Half of a fence that keeps fingers and spatter out of a turntable's gears.

- Datum: the table's axis and the top of the steel deck on which the fence is welded.
- Ring gear: Ø404 mm over its teeth, centred on the datum.
- Pinion: centred at x = 220, y = 80 mm, Ø80 over its teeth, 4 to 46 mm above the deck.
- Table: turns 58 mm above the deck and must not be touched.
- The fence's other half ends at x = 0, with outer faces at y = ±233 mm.
- The deck's housing ends at x = 325 and y = ±240 mm.
- A fitter checks backlash and greases the teeth from the +x side. A flat lid, 166 × 44 mm with two M4 screws 150 mm apart, closes that opening.
- No load beyond knocks. 300 a year.

This is a light screen, so 2 mm S235 sheet is enough, and it welds to the deck. A laser-cut strip with four 45° bends follows the gears closely without rolling or special dies. At 54 mm high it leaves 4 mm under the table.

The pinion decides the plan. The slanting face beside it lies 261.8 mm from the axis on its inside, and the pinion's teeth reach 252.1 mm in that direction, which leaves 9.7 mm. The end flat stands further out, at x = 283 mm.

That flat is 180 mm long between its corners, so the lid lies on it clear of the bends. The window behind the lid is 130 × 34 mm with 5 mm corners, which leaves an 18 mm lap at each end for the two M4 threads and 5 mm above and below.

The part in OpenSCAD (millimetres):

```openscad
// Hatch guard.

$fn = 96;
eps = 0.1;

WELD_GAP = 0.1;
GUARD_X = 283;
GUARD_Y = 233;
GUARD_CUT = 143;
GUARD_H = 54;
GUARD_T = 2;
GUARD_BEND = 2;
HATCH_WINDOW = [130, 34];
HATCH_SCREWS = 150;
HATCH_CORNER = 5;

// Filled outline, run past the weld end so that only the bends are rounded
module guard_outline() {
    end = GUARD_X - GUARD_CUT;
    side = GUARD_Y - GUARD_CUT;
    back = -10 * GUARD_T;
    polygon([
        [back, -GUARD_Y], [end, -GUARD_Y], [GUARD_X, -side],
        [GUARD_X, side], [end, GUARD_Y], [back, GUARD_Y]
    ]);
}

module guard_profile() {
    bend_outer = GUARD_BEND + GUARD_T;
    intersection() {
        difference() {
            offset(r = bend_outer) offset(delta = -bend_outer) guard_outline();
            offset(r = GUARD_BEND) offset(delta = -bend_outer) guard_outline();
        }
        translate([WELD_GAP, -GUARD_Y - 1])
            square([GUARD_X, 2 * GUARD_Y + 2]);
    }
}

module hatch_cutout() {
    offset(r = HATCH_CORNER) offset(delta = -HATCH_CORNER)
        square(HATCH_WINDOW, center = true);
    for (side = [-1, 1])
        translate([side * HATCH_SCREWS / 2, 0])
            circle(d = 4);
}

difference() {
    linear_extrude(height = GUARD_H)
        guard_profile();
    translate([GUARD_X - GUARD_T - eps, 0, GUARD_H / 2])
        rotate([90, 0, 90])
            linear_extrude(height = GUARD_T + 2 * eps)
                hatch_cutout();
}
```
